A robot arm stands on a welded pedestal; this is the pedestal's foot.

- Above it, a square column of 10 mm plate, 380 mm outside and centred on the foot, is welded on.
- Below lies a flat steel plate with four M16 threads on a 490 mm square about the same centre.
- The arm tilts the pedestal with up to 5.5 kN m in any direction. A runaway swing that ends on the arm's stop twists it once with about 9 kN m.
- The pedestal's upper end is machined, and must end up parallel to the underside of this piece.
- An earth strap with an M5 ring terminal is fixed outside the column, toward the rear.
- Dry workshop; 120 a year.

Tilting about the diagonal loads one screw most: 5.5 kN m / 0.69 m = 8 kN. It pulls 78 mm from the column's corner. Over a strip 156 mm wide and 28 mm thick, that bends the plate at about 30 MPa, which S235 carries easily and which keeps the foot stiff.

The blank is flame cut 30 mm thick, a cheap way through plate of this gauge. After welding, 2 mm comes off the underside, so that the foot sits flat and parallel to the pedestal's top. The four 18 mm screw holes are drilled then as well.

The plate is 570 mm square, which leaves 40 mm outside each screw's centre. The screws stand 55 mm from the column's faces, with room for a key. There is a 240 mm hole in the middle, and a blind M5 thread for the earth strap at the rear. The outer edges are broken by 0.5 mm.

The model, in FreeCAD:

```python
"""Pedestal sole."""

import FreeCAD as App
import Part
from FreeCAD import Vector

PITCH = {3: 0.5, 4: 0.7, 5: 0.8, 6: 1, 8: 1.25, 10: 1.5, 12: 1.75, 16: 2, 20: 2.5}
CLEARANCE = {3: 3.4, 4: 4.5, 5: 5.5, 6: 6.6, 8: 9, 10: 11, 12: 13.5, 16: 18}
PLATE_BREAK = 0.5
CENTRE = ((0, 0),)


def grid(xs, ys):
    return tuple((x, y) for x in xs for y in ys)


def corners(a, b):
    return grid((-a / 2, a / 2), (-b / 2, b / 2))


class Screws:
    """A pattern of screws. face: the tapped face, looking toward the heads, which bear at grip above it."""

    def __init__(self, d, length, grip, face, points=CENTRE):
        self.d = d
        self.length = length
        self.grip = grip
        self.face = face
        self.points = points

    def on(self, plane):
        return Screws(self.d, self.length, self.grip, plane * self.face, self.points)

    @property
    def thread(self):
        return self.length - self.grip + 2 * PITCH[self.d]

    @property
    def drilled(self):
        return self.thread + 2 * PITCH[self.d]


SOLE = 570
SOLE_T = 28
PEDESTAL_HOLE = 240
SOLE_SCREWS = Screws(16, 50, SOLE_T, App.Placement(), corners(490, 490))
TAG_T = 1
LOCK_WASHER = (5.3, 10, 1.2)
EARTH_SCREW = Screws(5, 10, TAG_T + LOCK_WASHER[2], App.Placement())
SOLE_EARTH = App.Placement(Vector(-170, 250, SOLE_T), App.Rotation())


def slab(size, z0, z1, radius):
    box = Part.makeBox(size[0], size[1], z1 - z0, Vector(-size[0] / 2, -size[1] / 2, z0))
    upright = [e for e in box.Edges if abs(e.CenterOfMass.z - (z0 + z1) / 2) < 0.01]
    return box.makeFillet(radius, upright)


def tapped(part, s):
    """Blind tapped holes, with the tap drill's point."""
    core = s.d - PITCH[s.d]
    point = 0.3 * core
    thread = Part.makeCylinder(s.d / 2, s.thread, Vector(0, 0, -s.thread))
    drill = Part.makeCylinder(core / 2, s.drilled - s.thread, Vector(0, 0, -s.drilled))
    tip = Part.makeCone(0, core / 2, point, Vector(0, 0, -s.drilled - point))
    hole = thread.multiFuse([drill, tip]).removeSplitter()
    for x, y in s.points:
        place = s.face * App.Placement(Vector(x, y, 0), App.Rotation())
        part = part.cut(hole.transformed(place.toMatrix()))
    return part


def cleared(part, s):
    """Clearance holes."""
    for x, y in s.points:
        hole = Part.makeCylinder(CLEARANCE[s.d] / 2, s.grip, Vector(x, y, 0))
        part = part.cut(hole.transformed(s.face.toMatrix()))
    return part


sole = slab((SOLE, SOLE), 0, SOLE_T, 10)
rims = [e for e in sole.Edges if abs(e.CenterOfMass.z - SOLE_T / 2) > SOLE_T / 2 - 0.01]
sole = sole.makeChamfer(PLATE_BREAK, rims)
sole = sole.cut(Part.makeCylinder(PEDESTAL_HOLE / 2, SOLE_T))
sole = cleared(sole, SOLE_SCREWS)
sole = tapped(sole, EARTH_SCREW.on(SOLE_EARTH))

result = sole
Part.show(result)
```
